This cap closes the outer side of the reducer that bends a robot's wrist. It turns with the reducer's case, so nothing moves against it.

Heights are from the outer face of the case's flange, on the reducer's axis:

- flange ⌀564, with a spigot of ⌀483.8, 7 high, and an O-ring round it that reaches out to ⌀501;
- the case's body rises inside to ⌀392, 99 high;
- 44 M12 screws on a 526 circle fix the case to the wrist; they pass through the cap's rim as well;
- the flange also has two M8 threads on that circle, opposite each other and each midway between two of the screws;
- the cap must stay on while those screws are still out;
- the room behind it is filled with grease through the cap.

It gets knocked by castings and splashed. Forty a year.

A deep cap that takes knocks, made 40 times a year, suits a sand casting in ductile iron. It is round throughout, so only the rim is milled, the holes are drilled and the plug's seat is spot-faced.

The rim is 35 mm thick. The M12 heads are sunk 14 mm, which hides them from blows and leaves 21 mm of iron under them to carry the clamp force. A ⌀484 bore, 8 mm deep, centres the cap on the spigot. The milled face outside it covers the O-ring.

The dome follows the case's body: the room inside is 110 mm high and about ⌀415 beside the body's top edge, so it clears the body by 11 mm above and at the side. The top is 20 mm thick, with an M12 thread at its centre for the grease plug. The plug seals by a ring under its ⌀17 collar. On the rough cast skin grease could weep past that ring, so the thread's mouth is spot-faced to ⌀20, 1 mm deep, which leaves 19 mm of iron for the thread.

Two M8 holes between the main ones hold the cap until the 44 screws are in.

The model, in CadQuery:

```python
"""J5 cover. The reducer's axis is Y and outward is -Y; the outer face of the case's flange lies at y = -310."""

import cadquery as cq

STOCK = 4  # on the faces of castings that are machined
LEAD_IN = 1

EAR_RADIUS = 286
J5_CASE_Z = (250, 310)
J5_PILOT = 242
J5_COVER_FACE = 345
J5_COVER_TOP = 440
BOLT_CIRCLE = 263

# The cover is modelled with outward as +Z and turned into place at the end.
J5_COVER_BLANK = [
    (0, J5_COVER_TOP),
    (226, J5_COVER_TOP),
    (238, J5_COVER_FACE),
    (EAR_RADIUS, J5_COVER_FACE),
    (EAR_RADIUS, J5_CASE_Z[1] + 11),
    (EAR_RADIUS - 10, J5_CASE_Z[1] - STOCK),
    (J5_PILOT - STOCK, J5_CASE_Z[1] - STOCK),
    (J5_PILOT - 5, J5_CASE_Z[1] + 10),
    (218, J5_CASE_Z[1] + 10),
    (207, J5_COVER_TOP - 26),
    (201, J5_COVER_TOP - 20),
    (0, J5_COVER_TOP - 20),
]


def face_edge(radius):
    """Picks the circle of that radius on the flange's outer face."""
    return lambda e: abs(e.Center().z - J5_COVER_FACE) < 0.1 and abs(e.radius() - radius) < 0.1


def j5_cover_casting():
    body = cq.Workplane("XZ").polyline(J5_COVER_BLANK).close().revolve(360, (0, 0), (0, 1))
    body = body.faces(">Z").edges().fillet(22)
    body = body.edges("%CIRCLE").filter(face_edge(238)).fillet(6)
    return body.edges("%CIRCLE").filter(face_edge(EAR_RADIUS)).fillet(3)


blank = j5_cover_casting()

# The flange's face and the bore for the pilot
flange_cut = (
    cq.Workplane("XY", origin=(0, 0, J5_CASE_Z[1]))
    .circle(EAR_RADIUS - 6)
    .circle(232)
    .extrude(-(STOCK + 0.5))
)
pilot_cut = (
    cq.Workplane("XZ")
    .polyline([
        (230, J5_CASE_Z[1] + 8),
        (J5_PILOT, J5_CASE_Z[1] + 8),
        (J5_PILOT, J5_CASE_Z[1] + LEAD_IN),
        (J5_PILOT + LEAD_IN + 0.5, J5_CASE_Z[1] - 0.5),
        (230, J5_CASE_Z[1] - 0.5),
    ])
    .close()
    .revolve(360, (0, 0), (0, 1))
)
cover = blank.cut(flange_cut).cut(pilot_cut)

# M12 screws into the case, and the two M8 screws that hold the cover
bolt_face = cq.Workplane("XY", origin=(0, 0, J5_COVER_FACE))
cover = (
    cover.copyWorkplane(bolt_face)
    .polarArray(BOLT_CIRCLE, 4, 360, 44)
    .cboreHole(13.5, 20, 14)
)
cover = (
    cover.copyWorkplane(bolt_face)
    .polarArray(BOLT_CIRCLE, 4 + 4.5 * 360 / 44, 360, 2)
    .hole(9)
)

# M12 hole for the grease plug, with the spot face for its sealing ring
cover = (
    cover.copyWorkplane(cq.Workplane("XY", origin=(0, 0, J5_COVER_TOP)))
    .pushPoints([(0, 0)])
    .cboreHole(12, 20, 1)
)

result = cover.rotate((0, 0, 0), (1, 0, 0), 90)
```
